The lower outer arms of a scissor lift table run on rollers at their rear ends. Each roller sits on a stub outboard of its arm, so its load twists the arm. A brace is wanted that leads this twist into the plate that joins the two arms.

Datum: the roller axis, with x along the arm toward its centre.

- The stub is 25 mm in diameter and passes through the arm, which is 12 mm thick with a 19 mm end radius.
- The joining plate is 8 mm thick and starts at x = 73 mm. Its mid-plane is 8 mm below the arm's centre line. It spans from arm to arm.
- The roller's middle is 64 mm outboard of the arm's middle and carries 3 kN, or 4.5 kN in an overload test without yielding.
- There is 15 mm of room inboard of the arm, where it passes a bracket on the pump near full lift. A floor plate lies 26 mm below the axis.

All these parts are weldable steel. Yearly quantity 4,000.

The twist is 3 kN x 64 mm = 192 Nm. The arm is a flat plate and resists twisting poorly, while the joining plate can take the same moment as bending. The brace therefore links the stub directly to that plate.

It is a 12 mm S355 plate, laser-cut and welded against the arm's inner face. Its 25 mm hole takes the stub, so the stub is now held over 24 mm instead of 12 mm. The thickness leaves 3 mm of the room free.

Round the stub it follows the arm's 19 mm radius, which clears the floor plate by 7 mm. From there straight edges run to a square end at x = 73 mm that butts on the joining plate. This end is 24 mm high, from 16 mm below the centre line to 8 mm above it. It overlaps the 8 mm plate on both sides, so welds can be laid above and below.

The part in OpenSCAD (millimetres):

```openscad
// Stub brace. Leads the twist of the overhung roller into the cross plate.

$fn = 96;

THICK_BAR = 12;
ROLLER_SHAFT_D = 25;
ARM = 700;
HALF = ARM / 2;
ARM_R = 19;
CROSS_PLATE_AT = [-277, -8];
CROSS_T = 8;

end = HALF + CROSS_PLATE_AT[0];
middle = CROSS_PLATE_AT[1];

linear_extrude(height = THICK_BAR, center = true)
    difference() {
        hull() {
            circle(r = ARM_R);
            polygon([
                [0, 0],
                [end, middle - CROSS_T],
                [end, middle + 2 * CROSS_T]
            ]);
        }
        circle(d = ROLLER_SHAFT_D);
    }
```
